Design the plate that carries a 300 mm wafer on a robot arm. Datum: midway between the holder's two 5 mm dowels, x forward; sizes in mm.

- Dowels: y ±32.5. M4 screws: x −55 and −6, y ±27.5. The metal holder warms and grows.
- Two pads, 21.8 across: x 154, y ±52. Four pads, 4.8 across: x 69.5, y ±58.5 and x 310, y ±60.5. Their backs lie 0.4 below your top face, with 0.1 of soft adhesive behind and around.
- Four stop pins, stems 3.1 by 1.1 long, heads 4.4: x 48, y ±57.5 and x 329.8, y ±60.5.

The wafer puts 1.26 N at x 189.5 and may add 0.5 droop at the tips. Wafers arrive at 400 °C. Stay within x 339, 150 wide, 2.6 thick and 240 g. Nothing may pass through at the pads or pins onto the wafer below. 600 a year.

Stiffness at low mass and the heat point to alumina. At 2 mm thick and about 100 mm mean width, the wafer bends it 0.25 mm at the tips, before the tines' own bending; at 1.5 mm that would be 0.59 mm. A solid plate 130 mm wide would weigh about 360 g, so I cut a U-shaped opening and leave two tines, tapering from 13.5 to 9 mm.

Firing strays about 1%, or 3.3 mm at the front pins, where the wall to the tip is 1.6 mm. So I cut everything from a fired plate with diamond tools.

The pad seats are blind, 0.5 mm deep, with a small rest 0.1 mm high that sets each pad's height and leaves room for adhesive. The stem holes are 3.2 mm wide and 1.2 mm deep, over a 0.8 mm floor. One dowel gets a round hole; the other gets a slot 1 mm longer across the blade, so that the growing holder does not load the ceramic. Outer edges are broken by 0.2 mm against chips.

The model, in CadQuery:

```python
"""Blade: x runs from the tail end, 67 mm behind the midpoint between the dowels, to the tips; z from the underside."""

import cadquery as cq
from math import atan2, cos, degrees, radians, sin, sqrt, tan

LENGTH = 400
WIDTH = 130
THICK = 2
TAIL_WIDTH = 74
TAIL_LENGTH = 61
TAIL_CHAMFER = 5
SHOULDER_ANGLE = 30
SHOULDER_R = 25
SHOULDER_X = TAIL_LENGTH + (WIDTH - TAIL_WIDTH) / 2 / tan(radians(SHOULDER_ANGLE))
OPENING_R = 51.5
OPENING_X = 258.5  # centre of the round between the tines
TIP_WIDTH = 9
TIP_R = 3
TINE_TAPER = degrees(atan2(WIDTH / 2 - TIP_WIDTH - OPENING_R, LENGTH - OPENING_X))
EDGE_BREAK = 0.2  # against chips
SCREW_HOLE_D = 4.5  # ISO 273 medium clearance for M4
SCREW_X = (12, 61)
SCREW_Y = 27.5
DOWEL_PLAY = 0.03  # so that a warm steel dowel never presses the ceramic
DOWEL_D = 5 + DOWEL_PLAY  # ground hole and slot for the holder's ISO 2338 5 m6 dowels
DOWEL_SLOT = DOWEL_D + 1
DOWEL_X, DOWEL_Y = 67, 32.5
WAFER_D = 300
WAFER_X = 256.5
POCKET_D = WAFER_D + 1
SEAT_DEPTH = 0.5  # shallow, to keep the tines' roots strong
SEAT_R = 0.2  # in the floor's corner
ENTRY_CHAMFER = 0.1  # on seats, pads and stems
BOND_LINE = 0.1  # adhesive fills this under a pad and round its rim, where air and surplus leave
CENTRE_REST_D, EDGE_REST_D = 6, 2  # a boss in the floor sets the pad's height and its bond line
CENTRE_SEAT_D = 22
CENTRE_PAD_X, CENTRE_PAD_Y = 221, 52
EDGE_SEAT_D = 5
REAR_PAD_X, REAR_PAD_Y = 136.5, 58.5
FRONT_PAD_X = 377
STOP_D = 4.5
REAR_STOP_Y = 57.5
STEM_HOLE_D, STEM_HOLE_DEPTH = 3.2, 1.2  # blind
STEM_HOLE_R = 0.1  # in the floor's corner


def pair(x, y):
    return [(x, y), (x, -y)]


def stop_reach(y):
    """How far from the wafer's centre, along the blade, a stop pin at y touches the pocket."""
    return sqrt(((POCKET_D + STOP_D) / 2) ** 2 - y**2)


TINE_Y = (WIDTH - TIP_WIDTH) / 2
PAD_SUNK = SEAT_DEPTH - BOND_LINE
REST_Z = THICK - PAD_SUNK
SCREWS = [place for x in SCREW_X for place in pair(x, SCREW_Y)]
CENTRE_PADS = pair(CENTRE_PAD_X, CENTRE_PAD_Y)
EDGE_PADS = pair(REAR_PAD_X, REAR_PAD_Y) + pair(FRONT_PAD_X, TINE_Y)
SEATS = [(CENTRE_PADS, CENTRE_SEAT_D, CENTRE_REST_D), (EDGE_PADS, EDGE_SEAT_D, EDGE_REST_D)]
STOPS = pair(WAFER_X - stop_reach(REAR_STOP_Y), REAR_STOP_Y) + pair(WAFER_X + stop_reach(TINE_Y), TINE_Y)


def blade_outline():
    taper = radians(TINE_TAPER)
    root_x, root_y = OPENING_X - OPENING_R * sin(taper), OPENING_R * cos(taper)
    side = [(0, TAIL_WIDTH / 2 - TAIL_CHAMFER), (TAIL_CHAMFER, TAIL_WIDTH / 2), (TAIL_LENGTH, TAIL_WIDTH / 2),
            (SHOULDER_X, WIDTH / 2), (LENGTH, WIDTH / 2), (LENGTH, WIDTH / 2 - TIP_WIDTH)]
    return (
        cq.Workplane("XY")
        .polyline(side + [(root_x, root_y)])
        .threePointArc((OPENING_X - OPENING_R, 0), (root_x, -root_y))
        .polyline([(x, -y) for x, y in reversed(side)], includeCurrent=True)
        .close()
    )


def seat_cutter(seat_d, rest_d):
    """From the rest's top down to the floor, and up the wall to the mouth."""
    rest, wall, floor = rest_d / 2, seat_d / 2, THICK - SEAT_DEPTH
    return (
        cq.Workplane("XZ")
        .moveTo(0, REST_Z)
        .lineTo(rest, REST_Z)
        .lineTo(rest + BOND_LINE, floor)
        .lineTo(wall - SEAT_R, floor)
        .tangentArcPoint((wall, floor + SEAT_R), relative=False)
        .lineTo(wall, THICK - ENTRY_CHAMFER)
        .lineTo(wall + ENTRY_CHAMFER, THICK)
        .lineTo(0, THICK)
        .close()
        .revolve(360, (0, 0, 0), (0, 1, 0))
    )


def stem_hole_cutter():
    """From the floor up to the mouth, whose chamfer takes the surplus adhesive."""
    wall, floor = STEM_HOLE_D / 2, THICK - STEM_HOLE_DEPTH
    return (
        cq.Workplane("XZ")
        .moveTo(0, floor)
        .lineTo(wall - STEM_HOLE_R, floor)
        .tangentArcPoint((wall, floor + STEM_HOLE_R), relative=False)
        .lineTo(wall, THICK - EDGE_BREAK)
        .lineTo(wall + EDGE_BREAK, THICK)
        .lineTo(0, THICK)
        .close()
        .revolve(360, (0, 0, 0), (0, 1, 0))
    )


shoulders = cq.selectors.BoxSelector((TAIL_LENGTH - 1, -WIDTH, -1), (SHOULDER_X + 1, WIDTH, THICK + 1))

blade = (
    blade_outline()
    .extrude(THICK)
    .edges("|Z").edges(shoulders).fillet(SHOULDER_R)
    .edges("|Z and >X").fillet(TIP_R)
    .faces(">Z").workplane(origin=(0, 0, THICK))
    .pushPoints(SCREWS).hole(SCREW_HOLE_D)
    .pushPoints([(DOWEL_X, DOWEL_Y)]).hole(DOWEL_D)
    .pushPoints([(DOWEL_X, -DOWEL_Y)]).slot2D(DOWEL_SLOT, DOWEL_D, 90).cutThruAll()
    .faces("|Z").edges().chamfer(EDGE_BREAK)
)

for places, seat_d, rest_d in SEATS:
    seat = seat_cutter(seat_d, rest_d)
    for x, y in places:
        blade = blade.cut(seat.translate((x, y, 0)))

stem_hole = stem_hole_cutter()
for x, y in STOPS:
    blade = blade.cut(stem_hole.translate((x, y, 0)))

result = blade
```
